Design the link between hip and knee of a 3 kg walking robot, the same for left and right; 20 a year.

- The hip and knee axes are parallel and 88 mm apart.
- At each axis a drive sits in the middle, with a 22 mm disc on either side. The discs' outer faces are 41.5 mm apart, with eight M2 threads on a 16 mm circle. One disc drives, with up to 2.8 N m and an 8 mm boss; the other turns freely. The driving disc is on the outer side at the hip and on the inner side at the knee.
- The hip drive stays within 41 mm of its axis. Behind it is a second drive, 37 mm wide and reaching 69 mm from the axis. It comes within 4 mm of the line between the axes when the thigh swings 30° back.
- The knee drive lies ahead of its axis. With a straight leg it rises 19 mm above that axis; it then swings down and back by 130°.
- Leads run between the two joints.

The drive behind the hip needs the space between the cheeks at the back, so what joins the cheeks has to be in front. The link is a U of 2 mm 5052-H32, laser-cut and folded, 41.5 mm inside.

The bridge is 22 mm high. It starts about 43 mm below the hip, beyond that drive's 41 mm sweep, and ends about 23 mm above the knee, over the knee drive. The cheeks are cranked by 14°, which carries the bridge's inner face 24 to 30 mm ahead of the line between the axes. The leads have room behind it.

The driving discs sit on opposite cheeks, so either cheek may take a full 2.8 N m. Midway along the upper pair of slots, a cheek is 23.7 mm wide with 13.2 mm of metal: 2,800 × 11.8 / 1,560 mm⁴ = 21 MPa. That leaves room for the slots and windows, which save weight.

Torque that enters by one cheek and leaves by the other has to cross the bridge, and twists it. At worst that is the full 2.8 N m: 2,800 / (0.313 × 22 × 2²) = 102 MPa of shear, where this sheet typically yields at about 110 MPa, but is only guaranteed to 160 / √3 = 92 MPa. As drawn, the bridge may therefore keep a slight twist after a full load. The sheet must be 2.5 mm thick, still 41.5 mm inside: 2,800 / (0.309 × 22 × 2.5²) = 66 MPa. The bridge is the weak spot, so it has no windows.

All four ends have the same 8.2 mm bore and eight holes, so one part fits both legs.

CAD program (CadQuery, mm):

```python
"""Thigh. Two cranked cheeks and the bridge in front of them. Origin on the hip axis, forward is -Y.
Z runs along the bridge; the line from hip to knee leans 14 degrees back from -Z."""

import math
import cadquery as cq

THIGH_L = 88
THICK = 2
M2_HOLE = 2.2
HORN_PCD = 16
HORN_Z = 20.75
BOSS_D = 8
BOSS_HOLE = BOSS_D + 0.2
LINK_R = 11
THIGH_RAKE = 14
THIGH_END = (-THIGH_L * math.sin(math.radians(THIGH_RAKE)), THIGH_L * math.cos(math.radians(THIGH_RAKE)))
THIGH_BRIDGE, THIGH_HOLLOW = (48, 70), (-15, 48.5)
THIGH_SLOTS = [(4.7, 20.5, 5, 14), (-6, 20, 5.5, 14), (4.7, 40.5, 5, 14), (-6.8, 40, 7, 15)]
THIGH_WINDOWS = [[(5, 68.5), (-0.5, 64), (-12.5, 78.5), (-9, 81.5)], [(-5, 60.5), (-12.5, 55), (-21.5, 72.5), (-17.5, 75.5)]]


def tangent(point, centre, r, hand):
    """Where a line from the point touches the circle."""
    dx, dy = point[0] - centre[0], point[1] - centre[1]
    a = math.atan2(dy, dx) + hand * math.acos(r / math.hypot(dx, dy))
    return centre[0] + r * math.cos(a), centre[1] + r * math.sin(a)


def leg_plane(x):
    """Sketch plane (forward, down) at x."""
    return cq.Plane(origin=(x, 0, 0), xDir=(0, -1, 0), normal=(1, 0, 0))


t, (top, bottom) = THICK, THIGH_BRIDGE
corner = (LINK_R, bottom)
plane = leg_plane(HORN_Z)

# One cheek
outline = [(LINK_R, 0), corner, tangent(corner, THIGH_END, LINK_R, 1), tangent(THIGH_HOLLOW, THIGH_END, LINK_R, -1),
           THIGH_HOLLOW, tangent(THIGH_HOLLOW, (0, 0), LINK_R, 1)]
hollow_edge = cq.selectors.NearestToPointSelector((HORN_Z + t / 2, -THIGH_HOLLOW[0], -THIGH_HOLLOW[1]))
cheek = (
    cq.Workplane(plane).polyline(outline).close().extrude(t)
    .edges(hollow_edge).fillet(6)
    .union(cq.Workplane(plane).pushPoints([(0, 0), THIGH_END]).circle(LINK_R).extrude(t))
)
for centre in [(0, 0), THIGH_END]:
    cheek = cheek.cut(
        cq.Workplane(plane).center(*centre)
        .circle(BOSS_HOLE / 2)
        .polarArray(HORN_PCD / 2, 22.5, 360, 8).circle(M2_HOLE / 2)
        .extrude(t)
    )
for x, y, w, h in THIGH_SLOTS:
    cheek = cheek.cut(cq.Workplane(plane).center(x, y).rect(w, h).extrude(t).edges("|X").fillet(2))
for corners in THIGH_WINDOWS:
    cheek = cheek.cut(cq.Workplane(plane).polyline(corners).close().extrude(t).edges("|X").fillet(1.5))

# Half of the bridge, with its right-angle bend into the cheek
bend_x = HORN_Z - t
diagonal = 2 * t * math.sqrt(0.5)
bridge = (
    cq.Workplane("XY", origin=(0, 0, -bottom))
    .moveTo(0, -LINK_R - t)
    .lineTo(bend_x, -LINK_R - t)
    .threePointArc((bend_x + diagonal / 2, -LINK_R - diagonal / 2), (HORN_Z, -LINK_R))
    .lineTo(HORN_Z + t, -LINK_R)
    .threePointArc((bend_x + diagonal, -LINK_R - diagonal), (bend_x, -LINK_R - 2 * t))
    .lineTo(0, -LINK_R - 2 * t)
    .close()
    .extrude(bottom - top)
)

half = cheek.union(bridge)
result = half.union(half.mirror("YZ"))
```
